Inside the rear cover of a servo motor a circuit board reads a spinning glass disc. This part holds the board over the disc and keeps dust off it. Heights are from the floor of a recess in the motor's end wall, on the shaft axis.

- Recess: 50.2 mm across, 1 deep, with three M3 threads at radius 20, at 90°, 210° and 330°.
- Board: 50 mm across, 1.6 thick, underside 13 high. It has 3.2 mm holes above the threads and two 2 mm locating holes at radius 22.8, at 30° and 150°.
- Disc: 30 mm across, 9.5 to 10.5 high, up to 3000 rpm.
- The cover leaves 64 mm of diameter.
- Near 100 °C for years; the board's height must not drift.
- 10,000 pieces a year.

Reading distance depends on this part's height, so it must not creep when hot. PPS with 40% glass is stiff and stable at 100 °C, and moulding gives bosses and pegs in one shot.

It is a closed ring 13 mm high with a 2 mm wall. At the foot it measures 50 mm, which centres it in the recess with 0.1 mm of play all round.

Three bosses run the full height, so the screws clamp board, housing and end wall in one straight column and don't bend the wall. They reach in to radius 16.5, 1.5 mm clear of the disc. Two pegs of 1.8 mm set the board's position before the screws go in.

The wall leans 1° toward the board. The mould parts at the widest line, 0.3 mm above the foot, and the small chamfer below it helps the ring into the recess.

The model, in FreeCAD:

```python
"""Encoder housing. A ring that shuts dust out and holds the board over the disc; it stands on z = 0."""

import FreeCAD as App
import Part
from FreeCAD import Vector
from math import cos, radians, sin, tan

CLEARANCE = {2.5: 2.9, 3: 3.4, 4: 4.5, 5: 5.5}
PILOT_Z = 161
ENCODER_R, HOUSING_WALL, HOUSING_LEAD, HOUSING_SCREW_R, HOUSING_BOSS_R, BOARD_Z, BOARD_T = 25, 2, 0.3, 20, 3.5, 174, 1.6
HOUSING_ANGLES = (90, 210, 330)
BOARD_PEG_ANGLES = (30, 150)
BOARD_PEG_R = 22.8
BOARD_PEG_D = 1.8


def polar(r, angle):
    return r * cos(radians(angle)), r * sin(radians(angle))


def lean(height, angle):
    return height * tan(radians(angle))


def section(points):
    """Half of a round piece, through corners (r, z)."""
    corners = [Vector(r, 0, z) for r, z in points]
    return Part.Face(Part.makePolygon(corners + corners[:1]))


def revolve(profile):
    return profile.revolve(Vector(0, 0, 0), Vector(0, 0, 1), 360)


def slot(start, end, r, z):
    """A slot outline along x, with its end centres at start and end."""
    return Part.Wire([
        Part.Arc(Vector(end, -r, z), Vector(end + r, 0, z), Vector(end, r, z)).toShape(),
        Part.LineSegment(Vector(end, r, z), Vector(start, r, z)).toShape(),
        Part.Arc(Vector(start, r, z), Vector(start - r, 0, z), Vector(start, -r, z)).toShape(),
        Part.LineSegment(Vector(start, -r, z), Vector(end, -r, z)).toShape(),
    ])


HOUSING_SCREWS = [polar(HOUSING_SCREW_R, a) for a in HOUSING_ANGLES]
BOARD_PEGS = [polar(BOARD_PEG_R, a) for a in BOARD_PEG_ANGLES]

high, inner = BOARD_Z - PILOT_Z, ENCODER_R - HOUSING_WALL
slim = lean(high, 1)

# bosses for the screws and the pegs, which run square into the wall
limit = Part.makeCylinder(inner + HOUSING_WALL / 2, 2 * high, Vector(0, 0, -high))
bosses = []
for circle, angles, r in ((HOUSING_SCREW_R, HOUSING_ANGLES, HOUSING_BOSS_R), (BOARD_PEG_R, BOARD_PEG_ANGLES, BOARD_PEG_D - 0.1)):
    end = circle + 2 * HOUSING_WALL
    boss = Part.makeLoft([slot(circle, end, r - slim, 0), slot(circle, end, r, high)], True, True)
    for a in angles:
        bosses.append(boss.rotated(Vector(0, 0, 0), Vector(0, 0, 1), a).common(limit))

housing = revolve(section([(inner, 0), (ENCODER_R - HOUSING_LEAD, 0), (ENCODER_R, HOUSING_LEAD), (ENCODER_R - slim, high), (inner - slim, high)]))
housing = housing.multiFuse(bosses).removeSplitter()

for x, y in HOUSING_SCREWS:
    housing = housing.cut(Part.makeCone(CLEARANCE[3] / 2 + slim, CLEARANCE[3] / 2, high, Vector(x, y, 0)))

r = BOARD_PEG_D / 2
peg = revolve(section([(0, 0), (r, 0), (r - 0.03, BOARD_T), (r - 0.3, BOARD_T + 0.5), (0, BOARD_T + 0.5)]))
housing = housing.multiFuse([peg.translated(Vector(x, y, high)) for x, y in BOARD_PEGS]).removeSplitter()

result = housing
Part.show(result)
```
